- Lets gauges, thermocouples and a gas valve into a water-jacketed vacuum vessel.
- From the vessel's axis: inner wall 905 to 917, water to 934, outer wall to 940.
- Five places. Two point at the axis, with their outer face 1000 from it. Three run beside it, offset 662, 700 and 690, with outer faces 745, 705 and 715 from the axis, measured along the stub.
- Each takes an M16 × 1.5 shank 18 long, with a captive O-ring 16 × 2.5 under a hexagon of 24 or 27. Two pass a sheath 8 across.
- A hot casing of radius 790 lies inside; stay clear of it.
- High vacuum within, water at 4 bar around. 60 a year, preferably all alike.

One solid piece through both walls leaves no joint in the water except the two welds. I want a single length for all five places, and the stub offset by 700 decides it. At the far edge of a 28 mm bar, the inner wall lies √(905² − 714²) = 556 from the axis plane. The face is at 705, so 149 is needed and I take 150. The radial ones then end at 850, still 60 clear of the casing.

Bright S235 bar of 28 leaves a 2.8 mm rim round the O-ring's recess. The recess is 22.4 across and 1.9 deep, which squeezes the 2.5 cord by 24%. The thread's hole is 22 deep for the 18 mm shank, and a 10 mm bore passes the sheath. Drilling from both ends keeps the long bore manageable.

CAD program (CadQuery, mm):

```python
"""Instrument stub. Its outer face lies on z = 0, and it runs toward -z into the vessel."""

import cadquery as cq

STUB_D = 28
STUB_THREAD = 16
STUB_RECESS = (22.4, 1.9)

length = 150

result = (
    cq.Workplane("XY")
    .circle(STUB_D / 2)
    .circle(10 / 2)
    .extrude(-length)
    .edges("%CIRCLE")
    .chamfer(0.5)
    .faces(">Z")
    .workplane(origin=(0, 0, 0))
    .cboreHole(STUB_THREAD, STUB_RECESS[0], STUB_RECESS[1], depth=22)
)
```
